A field rover turns its soil drill through one pair of spur gears, and this is the small one, on the motor's shaft. The large gear is aluminium, module 1 with 100 teeth at 20° pressure angle, 8 mm wide, and its axis lies 68 mm from the motor's; its lower face is level with the shaft's end. Measured from that end, the 6 mm shaft is free for 10 mm up to the motor's mounting block, and a 2 mm key, standing 0.75 mm proud, runs from 1 to 7.5 mm. The shaft points down, and retaining compound in the bore keeps the pinion from sliding off. The pinion passes 1.1 N m steadily and 1.6 N m at peak, at 111 rpm, running dry inside the body. Two are needed a year.

The centre distance settles the teeth: 2 x 68 - 100 = 36 at module 1. I make the pinion 8 mm wide like its partner, which leaves 2 mm to the mounting block.

Tooth load is small: 1.6 N m at 18 mm radius is 90 N, or about 30 MPa at the root. The key is harder on the part. It bears on roughly 5 mm², so the peak presses the keyway with some 100 MPa. The pinion also turns 2.8 times as often as the gear, and two aluminium gears running dry would gall. Both points lead to 42CrMo4.

It is turned, hobbed and broached. The bore is 6.03 mm, with a 0.5 mm lead-in on the motor's side. The keyway is 2 mm wide and reaches 4 mm from the axis, 0.25 mm above the key, so the key drives by its flanks and doesn't push the pinion off centre. The teeth are cut 0.1 mm thin for backlash.

CAD program (FreeCAD, mm):

```python
"""Drill pinion."""

import math
import FreeCAD as App
import Part
from FreeCAD import Vector

LEAD_IN = 0.5

BACKLASH = 0.1
PINION_BORE = 6.03
PINION_TEETH = 36
GEAR_FACE = 8


def seat(d, depth):
    """A fitting bore with a lead-in."""
    bore = Part.makeCylinder(d / 2, depth)
    lead_in = Part.makeCone(d / 2, d / 2 + LEAD_IN, LEAD_IN, Vector(0, 0, depth - LEAD_IN))
    return bore.fuse(lead_in)


def keyway(width, to, span):
    """A broached keyway on the +x side of a bore along Z."""
    return Part.makeBox(to, width, span[1] - span[0], Vector(0, -width / 2, span[0]))


def gear_face(module, teeth):
    """Involute teeth, 20 degrees, with a tooth on +x."""
    pitch_r, pressure = module * teeth / 2, math.radians(20)
    base, root, tip = pitch_r * math.cos(pressure), pitch_r - 1.25 * module, pitch_r + module

    def half(r):
        a = math.acos(min(base / r, 1))
        return math.pi / 2 / teeth - BACKLASH / 2 / pitch_r + math.tan(pressure) - pressure - math.tan(a) + a

    def flank(k, side):
        points = []
        for r in (root, pitch_r, tip):
            angle = 2 * math.pi * k / teeth + side * half(r)
            points.append(Vector(r * math.cos(angle), r * math.sin(angle), 0))
        return points

    edges = []
    for i in range(teeth):
        rise, fall, after = flank(i, -1), flank(i, 1), flank((i + 1) % teeth, -1)
        edges += [
            Part.Arc(*rise).toShape(),
            Part.LineSegment(rise[2], fall[2]).toShape(),
            Part.Arc(*fall[::-1]).toShape(),
            Part.LineSegment(fall[0], after[0]).toShape(),
        ]
    return Part.Face(Part.Wire(edges))


pinion = gear_face(1, PINION_TEETH).extrude(Vector(0, 0, GEAR_FACE))
pinion = pinion.cut(seat(PINION_BORE, GEAR_FACE))
pinion = pinion.cut(keyway(2, 4, (0, GEAR_FACE)))

result = pinion
Part.show(result)
```
